In each motor of a vacuum robot, a fixed wall must part the rotor, which runs in the chamber's vacuum at 1e-7 mbar, from the stator's room, and still let the magnetic field through. Heights count from the mouth of the lower seat, a 104 mm bore 6 mm deep; the upper seat, a 96 mm bore 6.2 mm deep, begins at 40 mm, and both must seal without sliding. The magnets turn on 94 mm between 6 and 28 mm, inside a stator bore of 96.3 mm; the wall is lowered over them and over a 76 mm encoder scale, the stator then goes down over the wall, and one bar may act from either side, at up to 50 °C and after bakes at 80 °C, in 600 pieces a year.

Magnets and stator leave 1.15 mm, so the wall is 0.5 mm thick, with a bore of 94.9 mm. That keeps 0.45 mm to the turning magnets and 0.2 mm to the stator. One bar gives 0.1 x 47.7 / 0.5 = 10 MPa of hoop stress. Against buckling, a stiff ring at each end holds the 40 mm of thin wall round.

I choose 316L because it is non-magnetic and needs no coating in vacuum. Wall and rings are turned in one piece from hollow bar, so no weld can leak. The outside is finished while the wall is still thick, and the bore is cut last.

Each ring has a groove for an O-ring of 2 mm cord, squeezed to 1.5 mm. It seals on the diameter, so 0.2 mm of end float does no harm. The head ring is no wider than the wall, 95.9 mm, because the stator must pass it.

The model, in build123d:

```python
"""Can. The vacuum wall in the motor's magnetic gap, in one piece with its end rings; z = 0 on the foot ring.
The head ring is no wider than the wall, so that the stator slides over it before the O-ring goes on."""

from collections import namedtuple
from build123d import *

Groove = namedtuple("Groove", "width depth")
WIDE_FIT = 0.1
EDGE = 0.5
RING_EDGE = 0.2
GLAND = {1: Groove(1.4, 0.75), 1.5: Groove(2, 1.15), 2: Groove(2.7, 1.5), 5: Groove(6.5, 3.8)}  # by O-ring cord: squeezed 23 to 25%
PISTON_CORD = 2  # of the O-rings round spigots
PISTON_DROP = 2 * GLAND[PISTON_CORD].depth
ROOM_H = 40  # height of each stator's room
CAN_D = 96
CAN_T = 0.5
CAN_RING_H, CAN_FOOT_D, CAN_HEAD_BORE, CAN_MOUTH = 6, 104, 86, 1.5  # the mouth's chamfer leads it over the magnets


def half_section(*corners):
    """The half section of a turned piece from its corners (diameter, z) or (diameter, z, chamfer)."""
    spots = [Vector(c[0] / 2, c[1]) for c in corners]
    points = []
    for k, (corner, spot) in enumerate(zip(corners, spots)):
        neighbours = spots[k - 1], spots[(k + 1) % len(spots)]
        points += [spot + (n - spot).normalized() * corner[2] for n in neighbours] if len(corner) == 3 else [spot]
    with BuildSketch(Plane.XZ) as section:
        Polygon(*points, align=None)
    return section.sketch


def piston_groove(d, z, fit=WIDE_FIT):
    """Corners, going up, of an O-ring groove round a spigot."""
    half = GLAND[PISTON_CORD].width / 2
    return (d - fit, z - half), (d - PISTON_DROP, z - half), (d - PISTON_DROP, z + half), (d - fit, z + half)


bore, foot, outside, top = CAN_D - WIDE_FIT - 2 * CAN_T, CAN_FOOT_D - WIDE_FIT, CAN_D - WIDE_FIT, ROOM_H + CAN_RING_H
with BuildPart() as can:
    revolve(half_section(
        (bore, -CAN_RING_H, CAN_MOUTH), (foot, -CAN_RING_H, EDGE), *piston_groove(CAN_FOOT_D, -CAN_RING_H / 2), (foot, 0, RING_EDGE), (outside, 0),
        *piston_groove(CAN_D, ROOM_H + CAN_RING_H / 2), (outside, top, EDGE), (CAN_HEAD_BORE, top, EDGE), (CAN_HEAD_BORE, ROOM_H, EDGE),
        (bore, ROOM_H)), Axis.Z)

result = can.part
```
